A robot's wrist is turned through a gear pair, and this is the driven gear, which sits on the hollow input shaft of a reducer. The shaft is bored to 38 mm; its seat is ground to 50.05 mm and runs 23 mm back from a 56 mm shoulder, with a keyseat 6 mm wide and a circlip in its last 5 mm; the driving pinion has 22 teeth of module 2, 20 mm wide, lies 82 mm away and is carried in another housing, so the distance varies a little. The ratio is 60 to 22, the pinion brings 33 N m at peak and 5,130 rpm, the gears run in oil and reverse constantly, and 400 are needed a year.

Sixty teeth of module 2 give a 120 mm pitch circle. The peak torque is 33 x 60 / 22 = 90 N m, or 1,500 N at the teeth, and the rim runs at 11.8 m/s. That speed calls for hard, ground flanks, so the wheel is 42CrMo4, turned, hobbed, induction hardened and ground.

It is a plain disc 18 mm wide, which fills the seat between shoulder and circlip and stays inside the pinion's 20 mm. Constant reversing would hammer a loose key, so the 50 mm bore is shrunk on with 0.05 mm. At about 40 MPa the fit carries some 340 N m by friction, and the 6 mm keyway is a second safeguard.

Each tooth is 0.16 mm thinner than nominal. The pinion runs in another housing, and this play keeps the mesh from jamming when the two lie slightly closer than drawn.

The model, in build123d:

```python
"""A4 wheel."""

import math
from functools import cache
from typing import NamedTuple
from build123d import *

LEAD_IN = 0.5  # chamfer of turned edges and bored mouths
WHEEL_W = 18
A5_HUB_D = 50
A5_HUB_L = 12
TRANSFER_W = 16
WRIST_GEARS = (2, 22, 60)
TRANSFER_GEARS = (2, 22, 34)
BACKLASH = 0.04
WHEEL_BACKLASH = 0.16  # the A4 and A5 wheels don't run in their pinions' housing, so their meshes have 0.2 of play
Z = Vector(0, 0, 1)
KEYS = {5: (5, 3, 2.3), 6: (6, 3.5, 2.8), 8: (7, 4, 3.3)}  # DIN 6885, by width: height, depth in the shaft and in the hub


def polar(radius, angle):
    return radius * math.cos(math.radians(angle)), radius * math.sin(math.radians(angle))


def steps(z, *lengths):
    """A stepped outline as (diameter, z) points, from z through (diameter, up to z) steps."""
    points = []
    for d, to in lengths:
        points = points[:-1] + [(d, to)] if points and points[-1][0] == d else points + [(d, z), (d, to)]
        z = to
    return points


class Round(NamedTuple):
    """A turned piece: outside and bore as (diameter, z) points with z rising; grooves as (diameter, z, width); bell: the radius of the bore's two mouths."""
    outside: list
    bore: list = []
    grooves: list = []
    bore_grooves: list = []
    bell: float = 0


WHEELS = {"A4 wheel": (WRIST_GEARS[0], WRIST_GEARS[2], 50, WHEEL_W, 6, 0), "A5 wheel": (WRIST_GEARS[0], WRIST_GEARS[2], 32, WHEEL_W, 8, A5_HUB_L),
          "Transfer pinion": (*TRANSFER_GEARS[:2], 15, TRANSFER_W, 5, 0)}


def chamfered(points, size=LEAD_IN):
    """A closed (diameter, z) outline, anticlockwise, with its square outside corners broken."""
    out = []
    for a, b, c in zip(points[-1:] + points[:-1], points, points[1:] + points[:1]):
        before, after = Vector((b[0] - a[0]) / 2, b[1] - a[1]), Vector((c[0] - b[0]) / 2, c[1] - b[1])
        if b[0] and before.cross(after).Z > 0 and abs(before.dot(after)) < 1e-6 and min(before.length, after.length) > 1.8 * size:
            out += [(b[0] + 2 * way.X, b[1] + way.Y) for way in (-before.normalized() * size, after.normalized() * size)]
        else:
            out.append(b)
    return out


def section_of(shape):
    """The half section of a turned piece, without its grooves."""
    (_, low), (_, high) = shape.outside[0], shape.outside[-1]
    bore = shape.bore or [(0, low)]
    return chamfered(shape.outside + ([(0, high)] if bore[-1][1] < high else []) + bore[::-1])


def revolved(points, plane=Plane.XY, mode=Mode.ADD, radius=0):
    """Revolves a closed (diameter, z) outline about the plane's normal; radius rounds its corners."""
    with BuildSketch(Plane(plane.origin, plane.x_dir, -plane.y_dir)) as half:
        with BuildLine():
            Polyline(*[(d / 2, z) for d, z in points], close=True)
        make_face()
        if radius:
            fillet([v for v in half.vertices() if v.X > 1e-6], radius)
    return revolve(half.sketch, Axis(plane.origin, plane.z_dir), mode=mode)


def cone(plane, d, low, high, top=None, mode=Mode.ADD, radius=0):
    """A cylinder along the plane's normal, or a cone that ends in the diameter top."""
    return revolved([(0, low), (d, low), (top or d, high), (0, high)], plane, mode, radius)


def sleeve(d, bore, low, high, plane=Plane.XY, mode=Mode.ADD):
    revolved([(bore, low), (d, low), (d, high), (bore, high)], plane, mode)


def turn(shape):
    revolved(section_of(shape))
    for d, z, width in shape.grooves:
        sleeve(d + 30, d, z, z + width, mode=Mode.SUBTRACT)
    for d, z, width in shape.bore_grooves:
        cone(Plane.XY, d, z, z + width, mode=Mode.SUBTRACT)
    if shape.bell:
        for (d, z), way in ((shape.bore[0], 1), (shape.bore[-1], -1)):
            with BuildSketch(Plane.XZ) as corner:
                with Locations((d / 2, z)):
                    Rectangle(2 * shape.bell, 2 * shape.bell)
                with Locations((d / 2 + shape.bell, z + way * shape.bell)):
                    Circle(shape.bell, mode=Mode.SUBTRACT)
            revolve(corner.sketch, Axis.Z, mode=Mode.SUBTRACT)


def keyway(bore, width, low, high):
    """A DIN 6885 keyway in a hub, toward +x."""
    with Locations((0, 0, low)):
        Box(bore / 2 + KEYS[width][2], width, high - low, align=(Align.MIN, Align.CENTER, Align.MIN), mode=Mode.SUBTRACT)


def flank(module, teeth, count=6, thinner=BACKLASH, addendum=1):
    """Points (radius, half the tooth's angle) up one 20 degree involute flank."""
    pitch = module * teeth / 2
    base = pitch * math.cos(math.radians(20))
    roll = lambda r: math.tan(math.acos(base / r)) - math.acos(base / r)
    half = (math.pi * module / 2 - thinner) / (2 * pitch) + roll(pitch)
    low = max(base, pitch - 1.25 * module)
    return [(r, math.degrees(half - roll(r))) for r in (low + (pitch + addendum * module - low) * (k / (count - 1)) ** 1.5 for k in range(count))]


def cut_teeth(module, teeth, low, high, thinner=BACKLASH):
    """Cuts the gaps of a spur gear; a tooth looks to +x."""
    side = [(r, 180 / teeth - angle) for r, angle in flank(module, teeth, thinner=thinner)]
    root, outside = module * (teeth / 2 - 1.25), side[-1][0] + 1
    with BuildSketch() as gap:
        with BuildLine():
            for way in (1, -1):
                Spline(*[polar(r, way * angle) for r, angle in side])
                if root < side[0][0] - 1e-6:
                    Line(polar(root, way * side[0][1]), polar(side[0][0], way * side[0][1]))
            ThreePointArc(polar(root, side[0][1]), (root, 0), polar(root, -side[0][1]))
            Polyline(polar(*side[-1]), polar(outside, side[-1][1]), polar(outside, -side[-1][1]), polar(side[-1][0], -side[-1][1]))
        make_face()
    with BuildSketch(Plane.XY.offset(low)) as gaps:
        with PolarLocations(0, teeth, 180 / teeth):
            add(gap.sketch)
    extrude(gaps.sketch, high - low, Z, mode=Mode.SUBTRACT)


def wheel_round(name):
    module, teeth, bore, width, _, hub = WHEELS[name]
    return Round(steps(-hub, *[(A5_HUB_D, 0)] * bool(hub), (module * (teeth + 2), width)), steps(-hub, (bore, width)))


def keyed_wheel(name, thinner=BACKLASH):
    module, teeth, bore, width, key, hub = WHEELS[name]
    with BuildPart() as wheel:
        turn(wheel_round(name))
        keyway(bore, key, -hub, width)
        cut_teeth(module, teeth, 0, width, thinner)
    return wheel.part


@cache
def make_a4_wheel():
    return keyed_wheel("A4 wheel", WHEEL_BACKLASH)


result = make_a4_wheel()
```
